Needed: the lower half of a drone's left front arm, 25,000 a year. The upper half is a nylon channel with 1.1 mm walls. Distances run out from the hinge axis, heights from the hinge's middle.

- The joint starts 3 mm down and falls 7.4° outward. The channel's half width there is 7.6 mm at the hinge, 6.6 at 24, 5.8 at 70, 5.6 at 108 and 6.8 at 118.
- At 119 mm a separate leg takes over.
- The hull's lug lies 7.5 mm down. The upper half's cam sleeve, 13 mm round with flats 11.8 apart, reaches 7.3 down.
- The root's front wall, 8.7 mm from the axis, meets the hull's stop with about 50 N.
- Five leads leave the root on its tail side, more than 6 mm from the axis.
- In a hard landing the leg's foot pushes straight up with 53 N, 116 mm out and 4 mm beside the arm's line.

The leg's offset twists the arm with 53 × 4 = 210 N mm, and that decides the joint. The upper channel alone is soft in twist: its torsion constant at mid-length is about 12 mm⁴. Closed into a tube of some 110 mm² and 41 mm round, it has 4 × 110² × 1.1 / 41 = 1,300 mm⁴, a hundred times as much. So the underside is welded on along the whole seam, and it is moulded in the same glass-filled nylon so that the two fuse.

It is a shallow tray with 1.1 mm walls, 3 to 4 mm deep along the beam, parted on its seam and without slides. At the root it widens into half a barrel, which ends 7.3 mm below the hinge's middle and so clears the lug by 0.2 mm.

The cam sleeve passes through the barrel's floor with 0.05 mm of gap. Three ribs, 1.2 mm thick, run from 0.1 mm off the sleeve towards the front and outer walls. They stiffen the front wall against the stop's push, which passes over the weld into the upper half and its sleeve. A notch in the tail-side rim lets the leads out.

The part in CadQuery (millimetres):

```python
"""Front underside left."""

import math
import cadquery as cq


def tan(degrees):
    return math.tan(math.radians(degrees))


def polar(r, degrees):
    return r * math.cos(math.radians(degrees)), r * math.sin(math.radians(degrees))


FRONT_SEAT = cq.Vector(-108, 159.2, 48.8)
ARM_WALL = 1.1
HINGE_LEAN = 9
BARREL_R = 8.5
BARREL_HALF = 7.3
HINGE = cq.Plane(cq.Location((-59, 38.6, 68.5), (0, 1, 0), -HINGE_LEAN))
FRONT_REACH = HINGE.toLocalCoords(FRONT_SEAT)


def rect(u0, u1, v0, v1):
    return [(u0, v0), (u1, v0), (u1, v1), (u0, v1)]


def about_v(half):
    """An outline from its half at positive u."""
    return [*half, *((-c[0], *c[1:]) for c in half[::-1] if c[0])]


def around(corners):
    """Each corner as its point, the ways to its two neighbours and its radius."""
    points = [cq.Vector(c[0], c[1], 0) for c in corners]
    return [
        (p, (points[k - 1] - p).normalized(), (points[(k + 1) % len(points)] - p).normalized(), (*corners[k], 0)[2])
        for k, p in enumerate(points)
    ]


def inset(corners, by, soft=False):
    """The outline with each side moved inward; by is one size, or one for each side."""
    by = by if isinstance(by, list) else [by] * len(corners)
    hand = math.copysign(1, sum(a[0] * b[1] - a[1] * b[0] for a, b in zip(corners, [*corners[1:], corners[0]])))
    moved = []
    for k, (p, back, on, r) in enumerate(around(corners)):
        sine, cosine = hand * on.cross(back).z, on.dot(back)
        if abs(sine) > 0.2:
            shift = (on * by[k - 1] + back * by[k]) * (1 / sine)
        else:
            shift = cq.Vector(back.y - on.y, on.x - back.x, 0).normalized() * (hand * (by[k - 1] + by[k]) / 2)
        less = (by[k - 1] + by[k]) / 2 * (sine / (1 - cosine) if soft else math.copysign(1, sine))
        moved.append((p.x + shift.x, p.y + shift.y, max(r - less, 0.2) if r else 0))
    return moved


def outline(corners, at, height=0, soft=False):
    """A closed wire through corners (u, v, radius). Soft corners are blends that begin that far from the corner."""
    bends, turns = [], around(corners)
    room = [
        min(1, 0.9 * (a[0] - b[0]).Length / (a[3] + b[3] or 1e-9))
        for a, b in zip(turns, [*turns[1:], turns[0]])
    ]
    for k, (p, back, on, r) in enumerate(turns):
        half = back.getAngle(on) / 2
        setback = r * min(room[k - 1], room[k]) if soft or not r else r / math.tan(half)
        middle = p if soft or not r else p + (back + on).normalized() * (r / math.sin(half) - r)
        bends.append([at.toWorldCoords((q.x, q.y, height)) for q in (p + back * setback, middle, p + on * setback)])
    edges = []
    for bend, following in zip(bends, [*bends[1:], bends[0]]):
        if (bend[0] - bend[2]).Length > 1e-6:
            edges.append(cq.Edge.makeBezier(bend) if soft else cq.Edge.makeThreePointArc(*bend))
        if (bend[2] - following[0]).Length > 1e-6:
            edges.append(cq.Edge.makeLine(bend[2], following[0]))
    return cq.Wire.assembleEdges(edges)


def prism(corners, start, end, draft, at=cq.Plane.XY()):
    """An extrusion that has the outline at start and leans in toward end."""
    far = inset(corners, abs(end - start) * tan(draft))
    return cq.Workplane(obj=cq.Solid.makeLoft([outline(corners, at, start), outline(far, at, end)], True))


def row_at(rows, x):
    """The sizes at x, on curves through the rows that never overshoot them."""
    rates = [[(v - u) / (b[0] - a[0]) for u, v in zip(a, b)] for a, b in zip(rows, rows[1:])]
    slopes = [
        rates[0],
        *([2 * p * q / (p + q) if p * q > 0 else 0 for p, q in zip(a, b)] for a, b in zip(rates, rates[1:])),
        rates[-1],
    ]
    k = max(0, min(sum(row[0] <= x for row in rows) - 1, len(rows) - 2))
    step = rows[k + 1][0] - rows[k][0]
    t = (x - rows[k][0]) / step
    return [
        (1 + 2 * t) * (1 - t) ** 2 * a + t * (1 - t) ** 2 * step * p + t * t * (3 - 2 * t) * b + t * t * (t - 1) * step * q
        for a, b, p, q in zip(rows[k], rows[k + 1], slopes[k], slopes[k + 1])
    ][1:]


def flow(rows, section, wall, steps, at):
    """A smooth loft through section(sizes of a row); with wall, the room inside it."""
    start, end = rows[0][0], rows[-1][0]
    fine = [start + (end - start) * k / 120 for k in range(121)]
    sizes, run = [row_at(rows, x) for x in fine], [0]
    for a, b in zip(sizes, sizes[1:]):
        run.append(run[-1] + math.hypot(fine[1] - fine[0], max(abs(v - u) for u, v in zip(a, b))))
    wires = []
    for n in range(steps + 1):
        k = min(sum(s <= run[-1] * n / steps for s in run) - 1, 119)
        x = fine[k] + (fine[1] - fine[0]) * (run[-1] * n / steps - run[k]) / (run[k + 1] - run[k])
        corners = section(*row_at(rows, x))
        if wall:
            near = [around(section(*row_at(rows, min(max(x + dx, start), end)))) for dx in (-1, 1)]
            moves = [(b[0] - a[0]).cross(a[2]).z / (min(x + 1, end) - max(x - 1, start)) for a, b in zip(*near)]
            walls = [wall * min(math.hypot(1, (u + v) / 2), 1.6) for u, v in zip(moves, [*moves[1:], moves[0]])]
            corners = inset(corners, walls, soft=True)
        wires.append(outline(corners, at, x, soft=True))
    return cq.Workplane(obj=cq.Solid.makeLoft(wires))


SLEEVE_BORE, SLEEVE_FLATS, SLEEVE_WALL = 11.1, 9.9, 0.95
CUP_CAM_DRAFT = 0.55
FRONT_BEAM = [(0, 7.6, 10, 4), (9, 7.6, 10.8, 2.8), (24, 6.6, 10.2, 3.2), (70, 5.8, 8.8, 4.2), (108, 5.6, 7.6, 3.8), (118, 6.8, 7.2, 3.8), (126, 8.4, 6.6, 3.8)]
STOP_RIBS = [((3, 3), 45, 9), ((0, 4), 90, 6), ((4, 0), 25, 18)]  # start, direction and length

FRONT_RIM = cq.Vector(math.hypot(FRONT_REACH.x, FRONT_REACH.y), 0, FRONT_REACH.z - 8.2)
SEAM_DIR = FRONT_RIM - cq.Vector(0, 0, -3)
FRONT_SEAM = cq.Plane((0, 0, -3), SEAM_DIR, SEAM_DIR.cross(cq.Vector(0, 1, 0)))


def beam(wall):
    """The lower half of an arm, run on 3 past its seam."""
    def section(half, high, deep):
        return about_v([(half + 0.2, 3), (half - 0.25, -deep * 0.55, 0.2 * deep), (half * 0.62, -deep, 0.26 * half)])
    return flow(FRONT_BEAM, section, wall, 16, cq.Plane(FRONT_SEAM.origin, FRONT_SEAM.yDir, FRONT_SEAM.xDir))


def barrel(wall):
    """The root of a front arm. Its square corner is the stop."""
    r = BARREL_R
    plan = inset([(-r, -r, r - 0.1), (r + 2, -r, r - 0.1), (r + 2, r + 0.2, 2.5), (-r, r + 0.2, r - 0.1)], wall - 0.05)
    return prism(plan, 0, wall - BARREL_HALF, 1)


def front_arm_body(wall=0):
    return beam(wall).union(barrel(wall), clean=False)


def wire_notch():
    """The lower edge of the leads' opening, in the underside's rim."""
    return prism([(4, -6.1), (-3, -6.2), (-6.5, -3.6), (-11, -6), (-5, -11), (4, -11)], 0, -3.9, 1)


def cam_sleeve(gap=0, top=BARREL_HALF - 0.5):
    """A round with two flats, which lie square to y."""
    grow = 2 * (SLEEVE_WALL + gap)
    d, flats = SLEEVE_BORE + grow, SLEEVE_FLATS + grow
    height = top + BARREL_HALF
    cone = cq.Solid.makeCone(
        d / 2, d / 2 + height * tan(CUP_CAM_DRAFT), height, cq.Vector(0, 0, -BARREL_HALF), cq.Vector(0, 0, 1)
    )
    sides = prism(rect(-d, d, -flats / 2, flats / 2), -BARREL_HALF, top, -CUP_CAM_DRAFT)
    return cq.Workplane(obj=cone).intersect(sides, clean=False)


def stop_ribs():
    """They stiffen the barrel's front wall behind the stop. In the underside they end 0.1 short of the cam's sleeve."""
    room, sleeve = front_arm_body(0.5), cam_sleeve(0.1)
    ribs = []
    for (x, y), turn, long in STOP_RIBS:
        way = cq.Plane((x, y, -3), (*polar(1, turn), 0), (0, 0, 1))
        rib = prism(rect(0, long, -0.6, 0.6), 2, -14, -0.5, way)
        ribs.append(rib.intersect(room, clean=False).cut(sleeve, clean=False))
    return ribs


def rim_relief():
    """Where the leg takes the place of the arm's underside."""
    return prism(rect(-12.1, 20, -20, 20), 3, -8, -1, cq.Plane(FRONT_RIM, (1, 0, 0), (0, 0, 1)))


def make_front_belly_right():
    """The underside of the right front arm, welded on along the seam."""
    cover = front_arm_body().cut(front_arm_body(ARM_WALL), clean=False)
    for rib in stop_ribs():
        cover = cover.union(rib, clean=False)
    below_seam = cq.Workplane(FRONT_SEAM).rect(600, 600).extrude(-200)
    return (
        cover.intersect(below_seam, clean=False)
        .cut(cam_sleeve(0.05, -5.5), clean=False)
        .cut(rim_relief(), clean=False)
        .cut(wire_notch(), clean=False)
    )


piece = make_front_belly_right()

result = piece.mirror("XZ").clean()
```
